What the user sees and presses on a drive tray is this front, which closes a bay mouth laid out for 105.9 × 28 mm. A stiff metal carrier is bonded behind it. A clear light window, 1.8 mm across, shows 43 mm right of the middle at half height, flush with a face 1 mm ahead of the carrier. A spring wire touches the back 24 mm left of the middle and 3.4 below it, and must make electrical contact there to lead static away. Fingers press it with up to 20 N, thousands of racks show it side by side, and 200,000 are needed a year.

The carrier gives the stiffness, so the plate only has to look good, wear well and conduct at the back. Aluminium 5052-H32, 1 mm thick, does this for 105.9 × 28 × 1 × 0.0027 = 8 g.

It is a flat blank, pierced and cut in one stroke of a compound die, which keeps the hole true to the outline from plate to plate. The light hole is 2.0, twice the sheet's thickness, so the punch is sturdy, and it leaves 0.1 round the window.

The corners are rounded by 0.5 and the plate is tumbled, so that fingers meet no burr. Anodising hardens the face, but it insulates; the back is therefore masked and stays bare for the spring wire.

The model, in CadQuery:

```python
"""Door plate."""

import cadquery as cq

WIDTH = 105.9
HEIGHT = 28
CORNER_R = 0.5
DOOR_T = 1
LIGHT_X, LIGHT_D = 43, 2

result = (
    cq.Workplane("XY")
    .box(WIDTH, HEIGHT, DOOR_T, centered=(True, True, False))
    .edges("|Z")
    .fillet(CORNER_R)
    .cut(cq.Workplane("XY").center(LIGHT_X, 0).circle(LIGHT_D / 2).extrude(DOOR_T))
)
```
